- Two of these stand in a robot's torso, one on the front and one on the back of its mast, and carry the electronics. 20 a year.
- Datum: a point on the mast's centre line; x across, z up.
- The mast is two upright profiles with 8 mm T-slots at x = ±70.
- Steel plates stand at x = ±85, and a floor lies at z = -199.
- Back set, holes for M4 at (x, z): computer (±71, -107 and -17), computer (±61, 17 and 107), fuse block (±56, 168). Together 2.4 kg and about 65 W of heat.
- Front set: amplifier (±46, -80), switch (±56, 0), router (±56, 82), display controller (±56, 168).
- Each set is screwed on at the bench, and the tray then goes onto the mast.

Both sets fit one hole pattern, so I make a single plate that serves front and back. The fuse block and the display controller share their pair of holes, which leaves 16 threads in all.

It is a flat 5 mm plate of aluminium 5052-H32, laser-cut and tapped. The thickness comes from the threads: 5 mm gives seven turns of M4, so the units go on at the bench without nuts behind. The plate also spreads the computers' heat, which thin steel would do poorly.

It is 164 mm wide, 3 mm clear of the steel plates on each side, and runs from z = -150 to 196. That covers the lowest and highest units.

Four 5.5 mm holes at x = ±70 and z = ±135 meet the profiles' slots. They lie beyond the computers' ends, so a key reaches them with everything mounted.

CAD program (build123d, mm):

```python
"""Electronics tray, drawn flat: its y is the brief's z, and its face at z = 0 lies against the mast."""

from build123d import *

DOWN = (0, 0, -1)
SIDES = (1, -1)
CLEAR = {3: 3.4, 4: 4.5, 5: 5.5, 6: 6.6, 8: 9.0}


def pair(x, y):
    return [(x, y), (-x, y)]


def four(x, y, about=(0, 0)):
    return [(about[0] + u, about[1] + v) for u, v in pair(x, -y) + pair(x, y)]


def level(points, z):
    return [(x, y, z) for x, y in points]


PLATE_T = 5
RAIL_X = 70
TRAY_W = 164
TRAY_LOW = -150
TRAY_TOP = 196
TRAY_SCREWS = four(RAIL_X, 135)
CASES = {
    "Wheel driver": (150, 97, 31, 7, 4), "Safety controller": (100, 46, 85, 13, 2), "Contactor": (44, 36, 48, 3, 2), "Head relay": (44, 28, 40, 3, 2),
    "Fuse holder": (44, 22, 22, 3, 2), "Charge diode": (40, 30, 20, 2, 2), "Sensor hub": (84, 44, 18, 6, 2), "Converter": (70, 54, 25, 3, 2),
    "Navigation computer": (130, 110, 50, 8, 4), "Vision computer": (110, 110, 65, 4, 4), "Fuse block": (100, 44, 30, 6, 2),
    "Router": (100, 80, 32, 6, 2), "Network switch": (100, 64, 26, 6, 2), "Amplifier": (80, 56, 24, 4, 2), "Display controller": (100, 44, 20, 4, 2),
}
ON_BACK_TRAY = {"Navigation computer": (0, -62), "Vision computer": (0, 62), "Fuse block": (0, 168)}
ON_FRONT_TRAY = {"Router": (0, 82), "Network switch": (0, 0), "Amplifier": (0, -80), "Display controller": (0, 168)}


def facing(point, way, across=None):
    """A place at point whose z looks along way."""
    return Plane(point, x_dir=across, z_dir=way).location


def holes(d, points, way, depth, mode=Mode.SUBTRACT):
    """Plain holes in a face that looks along way."""
    with Locations(*[facing(p, way) for p in points]):
        Cylinder(d / 2, depth, align=(Align.CENTER, Align.CENTER, Align.MAX), mode=mode)


def slab(shape, plane, amount, mode=Mode.ADD):
    """A sketch, extruded from plane along its normal."""
    extrude(plane * shape, amount=amount, dir=plane.z_dir, mode=mode)


def rounded(w, h, r, at=(0, 0)):
    with BuildSketch() as sketch:
        with Locations(at):
            RectangleRounded(w, h, r)
    return sketch.sketch


def ears(name, at=(0, 0)):
    """The screw holes of a bought case."""
    length, width, _, _, screws = CASES[name]
    return four(length / 2 + 6, width / 2 - 10, at) if screws == 4 else [(at[0] + s * (length / 2 + 6), at[1]) for s in SIDES]


with BuildPart() as part:
    slab(rounded(TRAY_W, TRAY_TOP - TRAY_LOW, 6, (0, (TRAY_TOP + TRAY_LOW) / 2)), Plane.XY, PLATE_T)
    holes(CLEAR[5], level(TRAY_SCREWS, 0), DOWN, PLATE_T)
    holes(4, level(sorted({p for name, at in (ON_BACK_TRAY | ON_FRONT_TRAY).items() for p in ears(name, at)}), 0), DOWN, PLATE_T)

result = part.part
```
